Between a robot's tool face (ISO 9409-1-50-4-M6, recess 31.5 mm wide and 6 deep) and the 8 mm mounting plate of a vacuum gripper sits a spacer that centres one on the other. The plate is 100 mm wide and has a 31.5 mm bore. Four M6 × 25 screws on the 50 mm circle pass through plate and spacer, and should grip at least 9 mm of the tool face's thread; a 6 mm dowel passes too. In the recess lies a connector's collar, 24 mm across and 1.8 high, with a 16 mm plug below it. The load is 20 kg and a 20 N m tipping moment. We need 200 a year.

The spacer centres on both sides and lets a plug through, so it is a turned ring in 6061-T6 with a short spigot on each face.

The screws set its thickness. Of their 25 mm, the plate takes 8 and the thread wants 9, which leaves 8 mm for the disc. Each spigot is 31.46 mm across, 0.04 under its bore, and 4 mm long. On the arm's side that is the limit: the recess is 6 deep and the connector's collar fills 1.8, so 0.2 mm stays free.

The 24 mm bore passes the 16 mm plug with 4 mm to spare all round. The disc is 96 mm across, nearly the plate's width, which gives the plate a broad seat against tipping. Four 6.6 mm holes and one of 6.1 for the dowel are drilled through. It is painted, with the fits masked.

The model, in build123d:

```python
"""Gripper adapter."""

from dataclasses import dataclass
from build123d import *

TOOL_PCD = 50
TOOL_RECESS = 31.5
TOOL_DOWEL = 6
ADAPTER_D, ADAPTER, ADAPTER_BORE = 96, 8, 24
PITCH = {3: 0.5, 4: 0.7, 5: 0.8, 6: 1, 8: 1.25, 10: 1.5, 12: 1.75}
CLEARANCE = {3: 3.4, 4: 4.5, 5: 5.5, 6: 6.6, 8: 9, 10: 11, 12: 13.5}
FIT = 0.02
DRILL_POINT = 0.3  # height of a 118 degree point, by the diameter


def on_circle(radius, count, z, start=0.0, down=False):
    """Places on a bolt circle; their z points out of the face."""
    return [Rot(0, 0, start + k * 360 / count) * Pos(radius, 0, z) * Rot(180 * down, 0, 0) for k in range(count)]


@dataclass(frozen=True)
class Holes:
    """Like holes. Each place lies on the face, with z pointing out of it."""
    places: list
    d: float
    depth: float
    tap: bool = False
    blind: bool = False
    ream: bool = False
    pitch: float = 0  # of a fine thread
    sink: float = 0  # diameter of a countersink
    bore: tuple = ()  # diameter and depth of a counterbore

    lead = property(lambda h: h.pitch or PITCH[h.d])
    core = property(lambda h: round(h.d - h.lead + 0.001, 1) if h.tap else h.d)
    drill_depth = property(lambda h: h.depth + (3 * h.lead if h.tap and h.blind else 0))

    def outline(self):
        r = self.d / 2
        if self.sink:
            points = [(0, 1), (self.sink / 2 + 1, 1), (r, r - self.sink / 2)]
        elif self.bore:
            points = [(0, 0), (self.bore[0] / 2, 0), (self.bore[0] / 2, -self.bore[1]), (r, -self.bore[1])]
        else:
            points = [(0, 0), (r, 0)]
        points.append((r, -self.depth))
        if self.blind and self.tap:
            points += [(self.core / 2, -self.depth), (self.core / 2, -self.drill_depth)]
        return points + [(0, -self.drill_depth - self.blind * DRILL_POINT * self.core)]


def clear(places, thread, depth, **more):
    return Holes(places, CLEARANCE[thread], depth, **more)


def bevelled(outline):
    """An outline with its chamfers: a third number at a corner is the chamfer there."""
    points = []
    for k, corner in enumerate(outline):
        here = Vector(corner[:2])
        for other in (outline[k - 1], outline[(k + 1) % len(outline)]) if len(corner) > 2 else ():
            spot = here + (Vector(other[:2]) - here).normalized() * corner[2]
            points.append((spot.X, spot.Y))
        if len(corner) == 2:
            points.append(corner)
    return points


def spun(outline):
    """The solid of an (r, z) outline about the z axis."""
    return Solid.revolve(Face(Wire.make_polygon([(r, 0, z) for r, z in bevelled(outline)])), 360, Axis.Z)


def half_section(outline, blends=()):
    """The sketch of an (r, z) outline. blends: corners that are rounded, each with its radius."""
    with BuildSketch(mode=Mode.PRIVATE) as half:
        with BuildLine():
            Polyline(*bevelled(outline), close=True)
        make_face()
        for corner, radius in blends:
            fillet(half.vertices().sort_by_distance(corner)[0], radius)
    return half.sketch


def turned(outline, mode=Mode.ADD, blends=()):
    """Revolves an (r, z) outline in the part that is being built."""
    revolve(Plane.XZ * half_section(outline, blends), Axis.Z, mode=mode)


def drilled(*groups):
    """Cuts holes in the part that is being built."""
    for holes in groups:
        add([spun(holes.outline()).moved(place) for place in holes.places], mode=Mode.SUBTRACT)


def adapter_outline():
    pilot = TOOL_RECESS / 2 - FIT
    return [(ADAPTER_BORE / 2, -ADAPTER - 4, 0.5), (pilot, -ADAPTER - 4, 0.5), (pilot, -ADAPTER), (ADAPTER_D / 2, -ADAPTER, 0.5), (ADAPTER_D / 2, 0, 1), (pilot, 0), (pilot, 4, 0.5), (ADAPTER_BORE / 2, 4, 0.5)]


def tool_pattern(depth, z, dowel=0):
    """dowel: the depth of its hole, if that is blind."""
    return [clear(on_circle(TOOL_PCD / 2, 4, z, 45), 6, depth), Holes(on_circle(TOOL_PCD / 2, 1, z), TOOL_DOWEL + 0.1, dowel or depth, blind=bool(dowel))]


with BuildPart() as adapter:
    turned(adapter_outline())
    drilled(*tool_pattern(ADAPTER, 0))

result = adapter.part
```
